When a cart's wheel is driven, its shaft-mounted reducer tries to turn the other way with up to 4,300 N m, in both directions. This part ties the reducer to the frame; 120 are made a year. With the wheel's axis as datum, the reducer's flat side face has eight M16 threads, 24 mm deep, evenly spaced on a 215 mm circle, the first 22.5° above the forward direction. In the middle of that face, a 90 mm retaining plate and its bolt stand 30 mm proud. The frame's anchor point lies 230 mm forward and 360 mm up, 10 mm out from the reducer's side face. It holds a bonded rubber bush, 60 mm in outside diameter with a 26 mm outer sleeve, to be pressed into this part.

The anchor is 427 mm from the axis, so it sees 4,300 / 0.427 = 10.1 kN. A flat plate joins a ring on the reducer to an eye round the bush by straight tangents, and one laser cut from S355 makes it.

The ring's 130 mm hole clears the retaining plate. Its 132 mm outer radius leaves 16 mm outside the bolt holes. The joint works by friction, so reversals don't hammer the bolts: eight M16 at 62 kN, with friction of 0.1 at 107.5 mm, hold 5,300 N m. But the 10.1 kN also pulls across the joint. It adds 1.3 kN a bolt to the torque's 5.0, which brings the worst bolt to 6.2 kN, all that this friction gives. So both faces must be free of paint and oil: dry steel on iron has at least 0.12, or 7.4 kN a bolt.

The eye has 22 mm of wall round the bush. At 20 mm thick, the plate gives the bush a seat at 8 N/mm². Bending where the arm meets the ring is only about 20 N/mm², so strength doesn't set the thickness. The bush's bore is machined after cutting, since a press fit needs a truer hole than the laser leaves.

The part in CadQuery (millimetres):

```python
"""Torque arm, drawn flat: the wheel's axis is the origin, x points forward and y up."""

from math import cos, radians, sin
import cadquery as cq

SIDES = (-1, 1)  # right, left
CLEAR = {3: 3.4, 4: 4.5, 5: 5.5, 6: 6.6, 8: 9, 10: 11, 12: 13.5, 16: 17.5, 20: 22}  # ISO 273
EDGE_BREAK = 0.4  # by 45 degrees, on the cut edges that a hand meets
CROSS_XS = (-840, -500, -70, 370, 830)
DRIVE_X = 600
FLANGE_BOLT_R = 107.5
ARM_T, ARM_RING_R, ARM_EYE_R, ARM_HOLE_D = 20, 132, 52, 130
ARM_EYE = (CROSS_XS[4] - DRIVE_X, 360)  # from the wheel's axis
ARM_BUSH_D = 60


def polar(radius, angle):
    return radius * cos(radians(angle)), radius * sin(radians(angle))


def bolt_circle(radius, count):
    return [polar(radius, (k + 0.5) * 360 / count) for k in range(count)]


ARM_BOLTS = bolt_circle(FLANGE_BOLT_R, 8)  # M16 in the reducer's face flanges


def arm_outline():
    eye = cq.Vector(*ARM_EYE)
    along = eye.normalized()
    lean = (ARM_RING_R - ARM_EYE_R) / eye.Length
    right, left = (along * lean + cq.Vector(-along.y, along.x) * (side * (1 - lean ** 2) ** 0.5) for side in SIDES)

    def ring(direction):
        point = direction * ARM_RING_R
        return point.x, point.y

    def around_eye(direction):
        point = eye + direction * ARM_EYE_R
        return point.x, point.y

    return (
        cq.Workplane("XY")
        .moveTo(*ring(right))
        .lineTo(*around_eye(right))
        .threePointArc(around_eye(along), around_eye(left))
        .lineTo(*ring(left))
        .threePointArc(ring(along * -1), ring(right))
        .close()
    )


arm = (
    arm_outline()
    .extrude(ARM_T)
    .faces("|Z")
    .edges()
    .chamfer(EDGE_BREAK)
    .pushPoints([(0, 0)])
    .circle(ARM_HOLE_D / 2)
    .cutThruAll()
    .pushPoints([ARM_EYE])
    .circle(ARM_BUSH_D / 2)
    .cutThruAll()
    .pushPoints(ARM_BOLTS)
    .circle(CLEAR[16] / 2)
    .cutThruAll()
)

result = arm
```
